In a spraying drone, each landing leg ends in a stud that stands up between the two plates of the frame. This part fills the space round and above the stud, so that a bolt from above can draw the leg tight.

Heights are from the lower plate's inner face:
- Stud: 12 mm diameter, coming up through a 12.2 mm hole and ending at 56.5 mm.
- Upper plate: underside at 61 mm, 1.5 mm thick, with an 8.2 mm hole on the same axis.
- Bolt: M6, from above, on an 18 mm washer that bears on the upper plate; pull about 6 kN.
- Sideways force from the stud to the upper plate: 0.6 kN.
- The part must stay in place when bolt and stud are taken out with the frame closed.
- Free space: 40 mm across. Wet air with fertiliser salts.
- 400 a year.

The part is a column under the bolt's pull and a guide for the stud, so it is round and turned from 6061 bar, then anodised against the salts.

It is 61 mm long between the plates and 16 mm in diameter. A 12.2 mm bore, 57 mm deep, takes the stud with 0.1 mm a side and stops 0.5 mm above its end, so the bolt pulls the plates together and not the stud against the bore's end. The wall left is 1.9 mm, an area of 84 mm², which carries 6 kN at about 71 MPa.

The last 4 mm are closed down to a 6.6 mm hole for the bolt. This thick end spreads the pull from the plate into the wall.

An 8 mm spigot, 1.2 mm high, sits in the upper plate's hole. It keeps the spacer in line when the leg is gone. Being lower than the plate's 1.5 mm, it never touches the washer.

CAD program (CadQuery, mm):

```python
"""Leg spacer. Takes the leg's stud, and its thick end bears the leg bolt. Its spigot sits in the top plate and keeps it in place, so tank and landing gear come off with the frame shut."""

import math
import cadquery as cq

CLEAR = {3: 3.4, 4: 4.5, 5: 5.5, 6: 6.6}  # clearance holes
FRAME_H = 64
PLATE_T = 1.5
BAY_H = FRAME_H - 2 * PLATE_T
STUD_D, SPACER_D, SPACER_SPIGOT, SPACER_SPIGOT_L, SPACER_PLAY, SPACER_BORE_L = 12, 16, 8, 1.2, 0.2, 57


def tan(a):
    return math.tan(math.radians(a))


def turned_piece(*profile):
    """A solid of revolution about z, from (radius, z) corners."""
    return cq.Workplane("XZ").polyline(profile).close().revolve(360, (0, 0, 0), (0, 1, 0))


bore, hole, spigot, outer, top = (STUD_D + SPACER_PLAY) / 2, CLEAR[6] / 2, SPACER_SPIGOT / 2, SPACER_D / 2, BAY_H + SPACER_SPIGOT_L

result = turned_piece((bore, 0), (outer, 0), (outer, BAY_H), (spigot, BAY_H), (spigot, top), (hole, top), (hole, SPACER_BORE_L + (bore - hole) * tan(31)), (bore, SPACER_BORE_L))
```
